Measure from the hinge's axis, upward along the mast.

- The part carries a 5 mm antenna rod, whose foot is 8 mm up, and hinges it to a post.
- The post has a slot 3.6 mm wide with its floor 3.3 mm below the axis, and a 2 mm dowel across it. The post is 10 mm across and ends 4 mm up.
- The mast must stop upright, and again when folded 90 degrees to one side.
- A hand-turned collar, threaded M8 x 1 from 4 to 16 mm up when locked, climbs 7 mm to free the fold.
- The rod has a cross hole for a 1.5 mm brass pin 24.5 mm up, which fixes the compass's heading.
- No magnetic metal. 180 a year.

Rod and thread share the same length, which leaves little metal between them. The bore is 5.1 mm for bonding, and the neck above the thread is 6.6, so the wall there is only 0.75 mm. That is why I use 7075 and not a softer aluminium.

The thread runs from 6.3 to 22 mm, and the raised collar still holds on 11 mm of it. The part ends at 27 mm, giving the rod a 19 mm socket and room for the heading pin's 1.55 mm hole.

Below the thread, two flats leave a tongue 3.5 mm thick. Its heel is square on one side and stands on the slot's floor when the mast is upright. On the folding side it is rounded to 3.3 mm about the dowel, so it rolls past the floor until the tongue's side lies on it at 90 degrees. That side stays round from turning, so it touches along a line.

It is turned and threaded, then the tongue is milled and the piece anodised.

The model, in build123d:

```python
"""Mast ferrule."""

import math
from build123d import *

CLOCK_HOLE = 1.55
TONGUE_R = 3.3
TONGUE_HALF = 1.75
MAST_D = 5
MAST_ROD = (8, 126)
MAST_CLOCK_Z = (24.5, 120.5)
Y = Vector(0, 1, 0)
CUT = Mode.SUBTRACT


def outline(points):
    """A face through the corners (x, y) or (x, y, radius)."""
    corners, edges = [], []
    for before, here, after in zip(points[-1:] + points[:-1], points, points[1:] + points[:1]):
        p = Vector(*here[:2])
        a, b = (Vector(*before[:2]) - p).normalized(), (Vector(*after[:2]) - p).normalized()
        if len(here) > 2 and here[2]:
            half = math.radians(a.get_angle(b)) / 2
            leg = here[2] / math.tan(half)
            corners.append((p + a * leg, p + (a + b).normalized() * here[2] * (1 / math.sin(half) - 1), p + b * leg))
        else:
            corners.append((p, None, p))
    for (start, middle, end), following in zip(corners, corners[1:] + corners[:1]):
        if middle is not None:
            edges.append(Edge.make_three_point_arc(start, middle, end))
        if (following[0] - end).length > 1e-6:
            edges.append(Edge.make_line(end, following[0]))
    return Face(Wire(edges))


def oblong(x, y, radius=0):
    return [(x[0], y[0], radius), (x[1], y[0], radius), (x[1], y[1], radius), (x[0], y[1], radius)]


def both(half):
    return -half, half


def pad(points, z, mode=Mode.ADD, at=Location()):
    """An outline in x and y, extruded from z[0] to z[1]."""
    extrude(at * Plane.XY.offset(z[0]).location * outline(points), z[1] - z[0], dir=Plane(at).z_dir, mode=mode)


def flank(points, y, mode=Mode.ADD, at=Location()):
    """An outline in x and z, extruded from y[0] to y[1]."""
    extrude(at * Plane.XZ.offset(-y[0]).location * outline(points), y[1] - y[0], dir=Plane(at).y_dir, mode=mode)


def block(x, y, z, radius=0, mode=Mode.ADD, at=Location()):
    pad(oblong(x, y, radius), z, mode, at)


def turned(profile, mode=Mode.ADD, at=Location()):
    """An outline in radius and z, revolved."""
    revolve(at * Plane.XZ.location * outline(profile), Axis(at), mode=mode)


def boss(start, way, d, length, mode=Mode.ADD, at=Location()):
    add(at * Solid.make_cylinder(d / 2, length, Plane(start, z_dir=way)), mode=mode)


def drill(start, way, d, depth, at=Location()):
    boss(start, way, d, depth, CUT, at)


FERRULE_THREAD, FERRULE_TOP = (6.3, 22), 27  # M8 x 1
MAST_FERRULE = [(0, -TONGUE_R), (TONGUE_R, -TONGUE_R), (TONGUE_R, FERRULE_THREAD[0]), (4, FERRULE_THREAD[0] + 0.7), (4, FERRULE_THREAD[1] - 0.7), (TONGUE_R, FERRULE_THREAD[1]),
                (TONGUE_R, FERRULE_TOP), (MAST_D / 2 + 0.05, FERRULE_TOP), (MAST_D / 2 + 0.05, MAST_ROD[0]), (0, MAST_ROD[0])]

with BuildPart() as ferrule:
    turned(MAST_FERRULE)
    for y in ((-5, -TONGUE_HALF), (TONGUE_HALF, 5)):
        block(both(5), y, (-TONGUE_R, FERRULE_THREAD[0]), mode=CUT)
    flank([(-5, -TONGUE_R), (TONGUE_R, -TONGUE_R, TONGUE_R), (TONGUE_R, 3), (5, 5), (5, 30), (-5, 30)], both(5), Mode.INTERSECT)  # the square heel stops it upright
    drill((0, -5, 0), Y, 2.05, 10)
    drill((0, -5, MAST_CLOCK_Z[0]), Y, CLOCK_HOLE, 10)

result = ferrule.part
```
